This is the bottom member of a welded pedestal that carries a heavy robot. It spreads the load onto a concrete floor and takes the anchors.

From the centre, in plan:
- A round shell, 900 mm outside and 12 mm thick, is welded on top.
- Eight upright ribs, 20 mm thick, run from the shell out to R795, at 22.5° and every 45° from there. They are welded on too.
- A sheet skirt of 1,590 mm bore closes the pedestal round the outside, down to the floor.
- The anchors are M20 studs set in resin, and a spanner must get at them before the skirt goes on.

Robot, pedestal and load weigh 3.9 t. A hard stop tilts the whole with up to 57 kNm, from any side. Wet floor. 400 a year.

Tilt can come from any side, so the plate is a full ring with its anchors far out and evenly spaced. Sixteen on a 1,440 mm circle see at most 4 × 57 / (16 × 1.44) = 10 kN each, before the weight helps.

The 22 mm holes start at 11.25° and follow every 22.5°. Each then lies 11.25° from the nearest rib, about 130 mm clear of its face, which leaves room for a spanner and keeps the pull close to a stiff line.

The outside is 1,588 mm, 1 mm inside the skirt all round. The bore is 780 mm: the plate runs 48 mm past the shell's inner wall, enough for a weld on both sides, and the middle, which would carry nothing, is left out.

It is S235, 20 mm thick, the same gauge as the ribs. Ring and holes are cut by laser in one go; it is painted after welding.

The part in CadQuery (millimetres):

```python
"""Floor plate."""

import cadquery as cq

SKIRT_BORE = 1590
PEDESTAL_PLATE = 20
CORE_D = 900
RIBS = 8

result = (
    cq.Workplane("XY")
    .circle(SKIRT_BORE / 2 - 1)
    .circle(CORE_D / 2 - 60)
    .extrude(PEDESTAL_PLATE)
    # for resin anchors
    .cut(
        cq.Workplane("XY")
        .polarArray(1440 / 2, 90 / RIBS, 360, 2 * RIBS)
        .circle(22 / 2)
        .extrude(PEDESTAL_PLATE)
    )
)
```
